Please design the outer bearing for a steel shaft, 6.95 mm across, that turns at 30-36 rpm. It is fixed in a motor's 0.8 mm steel cover, in a 9.2 mm hole. Heights are from the cover's outer face, positive inward.

Outside, it passes through a 12 mm hole in the customer's bracket. The shaft's tip is at -20.5, and at least 14 mm of shaft must stay clear. Inside, a plastic gear on the shaft faces the bearing at 1.3, floats 0.2 each way, and should bear on it when the shaft is pulled outward with 8 N.

The shaft's inner end runs in a second bearing, centred at 6.8, with 0.1 mm play; the two must share the side load. With the gear's push, this one takes up to 22 N while turning. It gets grease once, for life, and the outside is visible. 500,000 a year.

Slow running on one dose of grease suits brass on steel. At this volume I cold-head the bush from C260 wire, pierce and ream the bore, and nickel-plate the outside.

The 11 mm body passes the bracket hole with 0.5 mm all round. It is 4.5 mm high, so 16 mm of shaft stays clear. A 9.2 mm spigot fills the cover's hole, and its end is staked into a 10.2 mm lip, 0.3 mm thick. The lip holds the bush in and is also the face that the gear bears on.

Only 3 mm of the bore, at 7.0 mm, touches the shaft. In that length the shaft can tilt 0.16 mm at the second bearing before it binds, more than the 0.1 mm play there, so both bearings carry. Pressure stays low: 22/(7 × 3) = 1.0 MPa. Behind the land the bore opens to 7.4 mm and stores grease.

The part in build123d (millimetres):

```python
"""Bush. z = 0 is the cover's outer face; the lip is staked over its inner face."""

from build123d import *

SHEET = 0.8
SHAFT_D = 7
BUSH_D, BUSH_H, BUSH_CHAMFER = 11, 4.5, 0.3
BUSH_LAND, POCKET_D = 3, 7.4  # a short land lets the tail share side loads; grease lies behind it
SPIGOT_D, LIP_D, LIP_H = 9.2, 10.2, 0.3


def turned(*points):
    """A body of revolution about z from (radius, height) points."""
    with BuildPart() as body:
        with BuildSketch(Plane.XZ):
            with BuildLine():
                Polyline(*points, close=True)
            make_face()
        revolve(axis=Axis.Z)
    return body.part


def disc(d, z0, z1):
    return turned((0, z0), (d / 2, z0), (d / 2, z1), (0, z1))


with BuildPart() as bush:
    add(disc(BUSH_D, -BUSH_H, 0))
    chamfer(bush.edges().sort_by(Axis.Z)[0], BUSH_CHAMFER)
    add(disc(SPIGOT_D, 0, SHEET))
    add(disc(LIP_D, SHEET, SHEET + LIP_H))
    Hole(SHAFT_D / 2)
    add(disc(POCKET_D, BUSH_LAND - BUSH_H, SHEET + LIP_H), mode=Mode.SUBTRACT)

result = bush.part
```
